Job: keep the inner rings of two ball bearings apart on a fixed spindle, so that a nut can clamp both.

- Spindle: 24.99 mm across.
- Facing sides of the two inner rings: 13 mm apart.
- Inner rings: 25 mm bore, 28.8 mm outside, 0.3 mm edge chamfers.
- Outer rings: 29.3 mm bore. They turn and must not be touched.
- Clamping force: allow 2 kN.
- Indoors, with no relative motion at the spacer.
- Quantity: 3,000 a year.

Only the length matters closely here. The spacer is 13 mm long with square, parallel faces, because a tilted face would tilt the bearing ring. Turning gives that: bored and turned from tube, then faced to length.

The bore is 25.2 mm, so it slides over the spindle with 0.2 mm of play. The outside is 27.8 mm. That keeps it within the inner ring's flat face and 0.75 mm per side away from the turning outer ring.

Allowing for the rings' chamfers, the contact runs from 25.6 to 27.8 mm, about 92 mm². At 2 kN that is 22 MPa, so aluminium is strong enough and quick to turn.

The part in CadQuery (millimetres):

```python
"""Bearing spacer."""

import cadquery as cq

BEARING_W = 7
LOWER_Z, UPPER_Z = 24, 44  # undersides of the two bearings
SPACER_OD, SPACER_ID = 27.8, 25.2

spacer = (
    cq.Workplane("XY")
    .circle(SPACER_OD / 2)
    .circle(SPACER_ID / 2)
    .extrude(UPPER_Z - LOWER_Z - BEARING_W)
)

result = spacer
```
